Background: the arc chute of a breaker pole is a stack of 13 steel plates, built up outside the case and dropped in as one unit. A cheek on either side holds it together.

Requirements
- Hold the plates at a pitch of 1.6 mm and insulate them from each other; the arc puts about 400 V across the stack.
- Each plate is 0.8 mm thick and 20 mm long. On each side it has two lugs, 4 mm wide and 1.2 mm long, centred 5.5 mm before and behind its middle.
- The stack must stay together while it is handled, without further parts.
- Between the plates' sides and the case there is 1.4 mm on each side.
- The chamber is 21.7 mm high between two live metal runners, and 20.4 mm long between stops.
- The lugs must not touch the case.
- The cheek sees hot gas for a few milliseconds at each short circuit, and must not keep burning.
- Volume: 600,000 a year.

The cheek has to separate 13 live plates, so it must be an insulator. I mould it in flame-retardant PA6-GF30.

It is a flat plate, 20 x 21.5 mm and 1.3 mm thick. That leaves 0.1 mm in the 1.4 mm beside the stack and 0.2 mm between the runners.

Each cheek has 26 slots, in two columns of 13. They are 3.92 mm long for lugs of 4 mm, so each lug is gripped by 0.08 mm and the stack holds without rivets or glue. Across the plate's thickness the slot is 0.8 mm, the same as the steel, and 0.8 mm of plastic remains between neighbouring slots.

The slots go right through. Simple cores can then form them along the mould's opening direction, and the lugs still end about 0.15 mm below the outer face, clear of the case. The gate is on a long edge, away from the slots. The same cheek serves both sides.

The model, in build123d:

```python
"""Chute cheek. The arc plates' lugs are pressed into its slots"""

from build123d import *

DRAFT = 0.6
PRESS = 0.08
PLATES = 13
PLATE_PITCH = 1.6
PLATE_THICK = 0.8
CHUTE_LONG = 20
CHUTE_WIDE = 21.5
CHEEK = 1.3
LUGS = (-5.5, 5.5)


def shape(*corners):
    """A flat shape through its corners, (x, y) or (x, y, radius)."""
    with BuildSketch() as flat:
        Polygon(*[c[:2] for c in corners], align=None)
        for x, y, radius in [c for c in corners if len(c) == 3]:
            fillet(flat.vertices().sort_by_distance((x, y, 0))[0], radius)
    return flat.face()


def rect(x0, x1, y0, y1):
    return shape((x0, y0), (x1, y0), (x1, y1), (x0, y1))


def pad(shapes, start, end, slope=DRAFT, mode=Mode.ADD, plane=Plane.XY, true_at=None):
    """Extrudes flat shapes from one height to another; they narrow on the way by the draft."""
    way, solids = plane.z_dir * (1 if end > start else -1), []
    neutral = Plane(plane.offset(start if true_at is None else true_at).origin, z_dir=way)
    for flat in shapes if isinstance(shapes, list) else [shapes]:
        solid = Solid.extrude(plane.offset(start) * flat, way * abs(end - start))
        solids.append(solid.draft([f for f in solid.faces() if abs(f.normal_at().dot(way)) < 0.5], neutral, slope) if slope else solid)
    add(solids, mode=mode)


def pocket(shapes, start, end, slope=DRAFT, plane=Plane.XY):
    pad(shapes, start, end, slope, Mode.SUBTRACT, plane)


def plate_places():
    return [(n - (PLATES - 1) / 2) * PLATE_PITCH for n in range(PLATES)]


with BuildPart() as cheek:
    pad(rect(-CHUTE_LONG / 2, CHUTE_LONG / 2, -CHUTE_WIDE / 2, CHUTE_WIDE / 2), -CHEEK / 2, CHEEK / 2, 0)
    pocket([rect(x - 2 + PRESS / 2, x + 2 - PRESS / 2, y - PLATE_THICK / 2, y + PLATE_THICK / 2) for x in LUGS for y in plate_places()], -CHEEK, CHEEK, 0)

result = cheek.part
```
